The body of a caulking gun joins frame, handle and drive. Positions are (mm behind its front face, mm above the push rod's axis).

- Rod: 7 mm hexagon, sliding on the axis.
- Two rails, 10 x 1.6 mm, inner faces at ±25.5, ending at 22.5; 5.2 mm holes at 6.5 and 17.5. Each pulls forward with 750 N.
- Drive plate: 4.5 mm thick, 19 wide, from +10 to −19.5. Its rear face rests at 39 and moves 10.4 forward against a 12 mm spring seated at 6.5.
- Trigger: 13 mm inside, on a 5 mm pin at (38, −28.5). It stops after 41° with 1,300 N. Its drive pin, 5 mm, starts at (41.5, −14).
- Brake plate: its 10 mm wide top pushes rearward at (61, 12) with up to 1,500 N, and may creep forward 0.8. Pressed, its tail stops at (60.6, −18.8).
- Piercing wire: 4 mm rivet at (45, −41).
- A handle for an adult hand.
- Damp sites; 200,000 a year.

So many axes must agree that I make one piece: die-cast A380, parted on its centre plane, with 3° draft and no side core.

- A 4 mm web carries everything, with a window for plate and spring. The window's loaded rear corners have 3 mm radii.
- Both guides are drilled 8.5 mm in one line. The hexagon is 8.1 mm over its corners, which leaves 0.4 mm.
- Four cast 5 mm studs take the rails, on flat lands. At 1,500 N each carries 375 N, about 19 MPa in shear.
- A horn of the web, 7 mm wide at its end, stops the trigger from inside its channel.
- A hooked lug, 15 mm wide, catches the brake plate, with a nose 0.8 mm ahead of the tab. A 3 mm nub stops the pressed tail.
- The palm flange narrows from 15.5 to 8.5 mm.

The lug's root is the weak spot. At 1,000 N the brake plate pushes 4 mm below the middle of the lug's 15 x 5.9 mm arm, and the hook's 19° lean lifts the arm with 340 N, 6.4 mm out. That makes 6.2 Nm, or 71 MPa, plus 11 MPa of tension. With half as much again for the 2 mm corner radius, I estimate 123 MPa at 1,000 N and 185 MPa at 1,500 N. The latter is above the alloy's 160 MPa yield, so 1,500 N leaves a slight set.

CAD program (build123d, mm):

```python
"""Body."""

from functools import cache
from math import cos, pi, radians, sin
from build123d import *

SEAT = 25.5
RAIL_W = 10
RAIL_T = 1.6
SEAT_END, SEAT_CROWN = 23, 0.15  # the drafted seat loses its crown, which leaves a flat land
STUDS, STUD_D = (6.5, 17.5), 5  # the trigger's nose passes between the lower pair
STUD_HEAD_D, STUD_HEAD_H = 7, 1.6
STUD_HOLE = 5.2  # peening swells the studs until they fill the rails' holes
DRAFT, ROOT_R = 3, 0.8
WEB, TOP_W, LOWER_W, GRIP_W, GRIP_TIP_W = 4, 9, 10, 15.5, 8.5
LUG_W, LUG_UNDER, LUG_LEAN, FIN_W = 15, 13.1, 19, 6
TAB_STOP_Z, TAB_PLAY = 10.5, 0.8  # a nose ahead of the brake plate's tab keeps the plate from riding forward with the rod
GRIP_END = -133
WINDOW_FRONT, WINDOW_REAR, WINDOW_TOP, WINDOW_KNEE, WINDOW_BOTTOM = 6.5, 39, 15, -9, -21
WINDOW_R = 3  # the loaded corners are rounded, not square
POST_FRONT, POST_REAR, POST_STEP, SLOT_END = 47.2, 52.9, 6, 47.5
GUIDE_D, GUIDE_BOSS_D = 8.5, 12.5
PIVOT = (38, -28.5)
PIVOT_HOLE, PIVOT_BOSS_D, PIVOT_BOSS_W = 5.1, 12, 12
POCKET_AT, POCKET_D = (45.5, -22), 5  # cores out the post's foot
NUB_Z, NUB_D = -19.5, 3
PAD_W, RIB_W, RIB_FRONT = 11, 10.5, 45
HORN_TIP, HORN_W, HORN_L = (22, -55.5), 7, 15  # a horn of the web, widened at its end, stops the trigger inside its channel
TRIGGER_W, TRIGGER_T = 16.6, 1.8
PIN_D = 5
PIN_TAIL_D = 4
RIVET_PLAY, COATED_PLAY, LEAD_IN = 0.1, 0.3, 0.3  # the trigger's holes leave room for its powder coat
DRIVE_PIN = (WINDOW_REAR + PIN_D / 2, -14)
SQUEEZE = 41
TRIGGER_TOP = -SEAT - RAIL_T - 0.7  # clear of the rail, so that the drive plate always seats square
SPINE_TOP, SPINE_LEAN = (11.7, -27.3), 18
SPINE = [(13, 80, 13), (36, 40, 25)]  # a straight, then radius and angle of a forward bend
BRAKE_X, BRAKE_TILT, RELEASE = 62.5, 13, 6
BRAKE_T = 3
BRAKE_TOP = 12
COVER_WALL = 1.3
COVER_PLAY = 0.15
PIERCER_AT = (45, -41)
UP = (Align.CENTER, Align.CENTER, Align.MIN)


def turned(point, angle, about=(0, 0)):
    """A point of the side view, turned anticlockwise."""
    x, z, a = point[0] - about[0], point[1] - about[1], radians(angle)
    return about[0] + x * cos(a) - z * sin(a), about[1] + x * sin(a) + z * cos(a)


CATCH = turned((BRAKE_X + BRAKE_T / 2, BRAKE_TOP), BRAKE_TILT, (BRAKE_X, 0))  # where the brake plate bears on the lug


def on_brake(back, up, pressed=0):
    """A point of the brake plate, measured from the middle of its hole."""
    return turned(turned((BRAKE_X + back, up), BRAKE_TILT, (BRAKE_X, 0)), -pressed, CATCH)


TAB_STOP_X = on_brake(-BRAKE_T / 2, TAB_STOP_Z)[0] - TAB_PLAY
NUB_END = on_brake(-BRAKE_T / 2 - COVER_PLAY - COVER_WALL, NUB_Z + 1, RELEASE)[0]
WEB_SIDE = [(0, SEAT - 1), (24, SEAT - 1), (51, 17.5), (51, -20), (60.5, -45), (55, -62), (64, -129), (57.2, -129), (37.5, -43.5, 1.5),
            (*HORN_TIP, 1), (25, 1 - SEAT), (0, 1 - SEAT)]  # between the trigger's cheeks
TOP_FLANGE = [(0, SEAT + SEAT_CROWN), (SEAT_END, SEAT + SEAT_CROWN), (SEAT_END, SEAT + RAIL_T), (51, 19.5), (51, 0), (POST_FRONT + 1, 0),
              (POST_FRONT + 1, 17.5, 1.5), (SEAT_END, SEAT - 2, 10), (0, SEAT - 2)]
LUG = [(POST_FRONT, 20.2, 1), (65.3, 17.4, 3), (65, 9.5, 1), (*turned((CATCH[0], 9.5), LUG_LEAN, CATCH), 1),
       (*turned((CATCH[0], LUG_UNDER), LUG_LEAN, CATCH), 1.5), (POST_REAR, LUG_UNDER, 2), (POST_REAR, POST_STEP - 2), (POST_FRONT, POST_STEP - 2)]
FIN = [(44, 20.7), (64.3, 20.7, 4.5), (64.3, 15), (55, 15)]
TAB_STOP = [(51, TAB_STOP_Z - 0.5), (TAB_STOP_X, TAB_STOP_Z, 0.8), (TAB_STOP_X, 8, 0.8), (51, 6.5)]
LOWER_FLANGE = [(0, -SEAT - SEAT_CROWN), (SEAT_END, -SEAT - SEAT_CROWN), (SEAT_END, -SEAT - RAIL_T), (36, -SEAT - RAIL_T), (56.5, -36),
                (55.5, -32.5), (33, 2.5 - SEAT, 10), (0, 2.5 - SEAT)]
GRIP_FLANGE = [(POST_REAR, POST_STEP), (POST_REAR, -20, 20), (63.5, -45.5, 9), (57, -62, 15), (67.5, GRIP_END, 4.5), (57.5, GRIP_END, 3),
               (56.2, -126.5), (62, -128, 1.2), (52.7, -61.5, 19), (58.7, -45, 5), (49, -20.5, 24), (POST_FRONT, -5, 10), (POST_FRONT, POST_STEP)]
CORNER_PAD = [(32.5, 7.5, 1.5), (42, 7.5, 1.5), (42, 17.8, 1.5), (32.5, 17.8, 1.5)]
POST_RIB = [(RIB_FRONT, 19, 1.5), (RIB_FRONT, -7, 3), (39, -13), (39, -26), (51, -26, 2), (51, 19)]  # reaches in between the cheeks
TRIGGER_SIDE = [(-45, TRIGGER_TOP), (SPINE_TOP[0] + 3, TRIGGER_TOP, 5), (19, -28.8, 2), (21, -31.7, 3), (27.8, -31.7, 4.5), (31, -21, 20),
                (39, -7.6, 5), (46.5, -9.6, 5), (49.3, -28, 18), (38, -42.7, 20), (15.5, -52.5, 45), (-15, -103.5, 24),
                (-30, -108.5, 10), (-45, -98)]  # the notch ahead of the pivot is kept shallow, for strength


def outline(corners):
    """A face from corners (x, y) or (x, y, radius)."""
    with BuildSketch() as sketch:
        Polygon(*[c[:2] for c in corners], align=None)
        for x, y, r in (c for c in corners if len(c) > 2):
            fillet(sketch.vertices().sort_by_distance((x, y, 0))[0], r)
    return sketch.face()


def disc(at, d):
    return Pos(at) * Face(Wire.make_circle(d / 2))


def wall(face, width, edge=0.0, taper=0.0, lean=DRAFT):
    """One side of a cast wall, drafted from the parting plane. With a taper it narrows downward from the rear guide."""
    with BuildPart() as part:
        extrude(Plane.XZ * face, width / 2, dir=(0, -1, 0))
        draft([f for f in faces() if abs(f.normal_at().Y) < 0.1], Plane.XZ, lean)
        if taper:
            split(bisect_by=Plane((0, -width / 2, POST_STEP + 1), z_dir=(0, 1, taper)))
        if edge:
            fillet(faces().sort_by(Axis.Y)[0].edges(), edge)
    return part.part


def roots(part):
    """The sharp edges where walls rise from the web."""
    sides = [f for f in part.faces() if f.center().Y < -WEB / 2 and abs(f.normal_at().Y) < 0.1]
    return [e for f in sides for e in f.edges() if all(abs((e @ t).Y + WEB / 2) < 1e-4 for t in (0, 0.5, 1))]


def window():
    """The body's window, with the rod's slot and a notch that clears the drive pin."""
    pin_x, pin_z = DRIVE_PIN
    slot, notch = GUIDE_D / 2 + 0.25, PIN_D / 2 + 1.2
    with BuildSketch() as sketch:
        with BuildLine():
            top = Polyline((WINDOW_FRONT, WINDOW_KNEE), (WINDOW_FRONT, WINDOW_TOP), (WINDOW_REAR, WINDOW_TOP), (WINDOW_REAR, slot),
                           (SLOT_END, slot), (SLOT_END, -slot), (WINDOW_REAR, -slot), (WINDOW_REAR, pin_z + notch), (pin_x, pin_z + notch))
            bay = CenterArc(DRIVE_PIN, notch, 90, -135)
            floor = Polyline(bay @ 1, (WINDOW_REAR - 1, WINDOW_BOTTOM), (29, WINDOW_BOTTOM))
            TangentArc(floor @ 1, top @ 0, tangent=(-1, 0))
        make_face()
        for x, z, r in ((WINDOW_FRONT, WINDOW_TOP, 1.5), (WINDOW_REAR, WINDOW_TOP, WINDOW_R), (SLOT_END, slot, WINDOW_R), (SLOT_END, -slot, WINDOW_R)):
            fillet(vertices().sort_by_distance((x, z, 0))[0], r)
    return sketch.face()


@cache
def body_casting():
    """The body as it leaves the die, less its studs."""
    with BuildPart() as guide:
        with BuildSketch(Plane.YZ):
            Circle(GUIDE_BOSS_D / 2)
            Rectangle(WEB - 0.4, 2 * GUIDE_BOSS_D)
            fillet(vertices().filter_by(lambda v: 1 < abs(v.Y) < GUIDE_BOSS_D / 2), 5)
        extrude(amount=WINDOW_FRONT)
        add(wall(outline([(0, -SEAT), (WINDOW_FRONT, -SEAT), (WINDOW_FRONT, SEAT), (0, SEAT)]), GRIP_W), mode=Mode.INTERSECT)
    with BuildPart() as body:
        add(wall(outline(WEB_SIDE), WEB))
        add(wall(outline(TOP_FLANGE), TOP_W, 0.6))
        add(wall(outline(LOWER_FLANGE), LOWER_W, 0.6))
        add(wall(outline(GRIP_FLANGE), GRIP_W, 1.6, (GRIP_W - GRIP_TIP_W) / 2 / (POST_STEP - GRIP_END)))
        add(wall(outline(POST_RIB), RIB_W, 0.6))
        add(wall(outline(CORNER_PAD), PAD_W, 0.6))
        add(wall(outline(WEB_SIDE) & disc(HORN_TIP, 2 * HORN_L), HORN_W))
        fillet(roots(body.part), ROOT_R)
        add(make_trigger().rotate(Axis((PIVOT[0], 0, PIVOT[1]), (0, -1, 0)), SQUEEZE), mode=Mode.SUBTRACT)  # crowns the horn to fit the channel
        add(wall(disc(PIVOT, PIVOT_BOSS_D), PIVOT_BOSS_W, 0.6))
        add(wall(outline(LUG), LUG_W, 0.6))
        add(wall(outline(FIN), FIN_W, 0.8))
        add(wall(outline(TAB_STOP), WEB, 0.5))
        add(wall(window(), GRIP_W + 1, lean=-DRAFT), mode=Mode.SUBTRACT)
        add(Pos(Y=-(GRIP_W + WEB) / 2) * wall(disc(POCKET_AT, POCKET_D), GRIP_W, ROOT_R).mirror(Plane.XZ), mode=Mode.SUBTRACT)
        add(guide.part)
        with Locations((0, 0, SEAT + 1), (0, 0, -SEAT - 1)):  # the rails' lands
            Box(2 * SEAT_END, RAIL_W, 2, mode=Mode.SUBTRACT)
        mirror(about=Plane.XZ)
        with BuildSketch(Plane.YZ.offset(POST_REAR - 1)), Locations((0, NUB_Z)):  # stops the pressed brake plate
            Circle(NUB_D / 2)
        extrude(amount=NUB_END - POST_REAR + 1)
        fillet(faces().filter_by(Plane.YZ).sort_by_distance((NUB_END, 0, NUB_Z))[0].edges(), 0.8)
    return body.part


def peened(d, length, head_d, head_h, as_set, fills=None):
    """A stud or rivet tail that stands on z = 0: upset to a head and to the hole it fills, or the chamfered stub of the same volume."""
    with BuildPart() as tail:
        Cylinder((fills or d) / 2, length, align=UP)
        with Locations((0, 0, length)):
            Cylinder(head_d / 2, head_h, align=UP)
        fillet(edges().sort_by(Axis.Z)[-1], 0.6 * head_h)
    if as_set:
        return tail.part
    with BuildPart() as stub:
        Cylinder(d / 2, tail.part.volume / (pi * d * d / 4) + 2 * LEAD_IN ** 2 / d, align=UP)
        chamfer(edges().sort_by(Axis.Z)[-1], LEAD_IN)
    return stub.part


def studs(as_set):
    """Two on each rail seat."""
    stud = peened(STUD_D, RAIL_T, STUD_HEAD_D, STUD_HEAD_H, as_set, fills=STUD_HOLE)
    return [Location((x, 0, side * SEAT), (90 - 90 * side, 0, 0)) * stud for x in STUDS for side in (1, -1)]


def spine():
    """The trigger's front line, run on past both its ends."""
    way = Vector(0, 0, -1).rotate(Axis.Y, SPINE_LEAN)
    here = Vector(SPINE_TOP[0], 0, SPINE_TOP[1])
    with BuildLine() as line:
        start = here - way * 35
        for straight, radius, angle in SPINE:
            run = Line(start, here + way * straight)
            centre = run @ 1 + way.rotate(Axis.Y, 90) * radius
            start = here = centre - way.rotate(Axis.Y, 90 + angle) * radius
            TangentArc(run @ 1, here, tangent=way)
            way = way.rotate(Axis.Y, angle)
        Line(here, here + way * 12)
    return line.wire()


def channel(inset, depth=45):
    """The solid behind the trigger's outer face, or behind a face so far inside it."""
    path, nose, half = spine(), TRIGGER_W / 2, TRIGGER_W / 2 - inset
    with BuildPart() as solid:
        with BuildSketch(Plane(path @ 0, x_dir=(0, 1, 0), z_dir=path % 0)):
            with BuildLine():
                Polyline((half, nose), (half, depth), (-half, depth), (-half, nose))
                ThreePointArc((-half, nose), (0, inset), (half, nose))
            make_face()
        sweep(path=path)
    return solid.part


def make_trigger():
    with BuildPart() as trigger:
        add(channel(0))
        add(channel(TRIGGER_T), mode=Mode.SUBTRACT)
        extrude(Plane.XZ * outline(TRIGGER_SIDE), TRIGGER_W, both=True, mode=Mode.INTERSECT)
        for d, side in ((PIN_D, 1), (PIN_TAIL_D, -1)):
            with BuildSketch(Plane.XZ), Locations(PIVOT, DRIVE_PIN):
                Circle((d + COATED_PLAY) / 2)
            extrude(amount=side * TRIGGER_W, mode=Mode.SUBTRACT)
    return trigger.part


as_set = True

with BuildPart() as body:
    add(body_casting())
    add(studs(as_set))
    with BuildSketch(Plane.YZ):
        Circle(GUIDE_D / 2)
    extrude(amount=POST_REAR + 1, mode=Mode.SUBTRACT)
    with BuildSketch(Plane.XZ):
        add([disc(PIVOT, PIVOT_HOLE), disc(PIERCER_AT, PIN_TAIL_D + RIVET_PLAY)])
    extrude(amount=GRIP_W, both=True, mode=Mode.SUBTRACT)

result = body.part
```
